- Turns with the knob of a gas stove's valve, and sets the flame from simmer to full.
- Datum: the valve body's shoulder; heights are positive toward the knob.
- Body: smooth 8.0 mm bore from +7.2 to -2; M6 x 0.5 thread from there to -11.5; a 5.5 mm chamber below.
- Seat: a 12 degree cone, 3 mm across at -16.15 and 2 mm at its lower end.
- A nut closes the top. It has a 6.5 mm hole, and its inner ledge is at +11.0.
- Knob: bore for a 6 mm shaft with a flat, 4.5 mm over the flat, from +13.8 to +28.3 with the valve shut.
- Propane at up to 1.2 bar must not escape along the stem.
- Full flame (0.4 mm jet) at about one turn; a stop soon after. The stem must not screw out.
- Hand torque up to 1 Nm; the setting must hold.
- 180,000 a year.

Needle, thread, piston and spindle are one piece of free-cutting brass, 48.7 mm long. Needle, thread and piston are cut in one chucking, so the needle runs true to the seat.

The needle has the seat's 12 degree cone. One turn lifts it 0.5 mm and opens a gap of 0.05 mm. That ring is about 0.34 mm², against 0.126 for the jet, so the jet governs from there on.

The piston is 7.92 mm, with two grooves for 5.5 x 1.5 O-rings. Their floors are 5.7 mm, which squeezes the cord by 23 %. The rings seal, and their drag helps the fine thread to hold the setting.

The piston ends at +10.25. After 0.75 mm, one and a half turns, it meets the nut's ledge, and the stem stays captive.

The flatted end takes the full 1 Nm, and even the 4.5 mm round inside it would see only 56 MPa. The needle, 3 mm thick at the seat's mouth, is the weaker place. When the valve is shut hard, nearly the whole 1 Nm can pass through it: 189 MPa in shear, where half-hard brass yields at about 180. So the stem must be cut from hard-drawn bar with a yield strength of at least 350 MPa, which bears about 200 MPa in shear.

CAD program (CadQuery, mm):

```python
"""Valve stem."""

from math import radians, tan
import cadquery as cq

SHEET = 0.8
FASCIA_T = 11
KNOB_H = 17
KNOB_GAP = 2
KNOB_T = 2
FACE_T = 0.5
GLAND_D = 8
STEM_D, STEM_PITCH, STEM_FLAT, STEM_TURNS = 6, 0.5, 4.5, 1.5
CHAMBER_L = 16
CHAMBER_D = 5.5
SEAT_MOUTH, SEAT_D, SEAT_ANGLE = 3, 2, 12  # the needle lies in a matching cone: a simmer at 75 degrees of the knob, half flame at 130, full from 360
POCKET_D = 5
NUT_DEEP = 9.2
LOCK_T = 1
POINT = 0.3  # depth of a drill's point, in diameters


def turned(profile):
    """A round piece from its half section (diameter, z)."""
    return (
        cq.Workplane("XZ")
        .polyline([(d / 2, z) for d, z in profile])
        .close()
        .revolve(360, (0, 0, 0), (0, 1, 0))
    )


GLAND_FLOOR = -2
SEAT_Z = -CHAMBER_L - POINT * (CHAMBER_D - POCKET_D)


def on_seat(d):
    """The point of the seat's cone at diameter d."""
    return d, SEAT_Z + (d - SEAT_MOUTH) / 2 / tan(radians(SEAT_ANGLE / 2))


RING_GROOVE, RING_W, PISTON_D = GLAND_D - 2.3, 2, GLAND_D - 0.08  # for an O-ring 5.5 x 1.5
NEEDLE_D = 3.6
NEEDLE = [on_seat(SEAT_D + 0.1), on_seat(NEEDLE_D)]
STEM_RINGS = (1.4, 4.7)
STEM_THREAD = (-9.5, -3)
PISTON_Z = GLAND_FLOOR + 1.2
STEM_COLLAR = SHEET + LOCK_T + NUT_DEEP - STEM_TURNS * STEM_PITCH  # meets the cap nut when the valve is wide open
KNOB_BACK = SHEET + FASCIA_T + KNOB_GAP
STEM_END = KNOB_BACK + KNOB_H - FACE_T - KNOB_T


def ring_groove(z):
    return [(PISTON_D, z - RING_W / 2), (RING_GROOVE, z - RING_W / 2), (RING_GROOVE, z + RING_W / 2), (PISTON_D, z + RING_W / 2)]


root, (low, high) = STEM_D - 1.4 * STEM_PITCH, STEM_THREAD
thread = [(NEEDLE_D, low), (root, low), (STEM_D, low + 0.5), (STEM_D, high), (root, high), (root, PISTON_Z)]
piston = [(PISTON_D, PISTON_Z), *ring_groove(STEM_RINGS[0]), *ring_groove(STEM_RINGS[1]), (PISTON_D, STEM_COLLAR)]
stem = turned([(0, NEEDLE[0][1]), *NEEDLE, *thread, *piston, (STEM_D, STEM_COLLAR), (STEM_D, STEM_END - 0.5), (STEM_D - 1, STEM_END), (0, STEM_END)])

# 6 mm D-shaft
flat = (
    cq.Workplane("XY", origin=(0, STEM_FLAT, KNOB_BACK - 0.5))
    .box(STEM_D, STEM_D, KNOB_H, centered=(True, True, False))
)

result = stem.cut(flat)
```
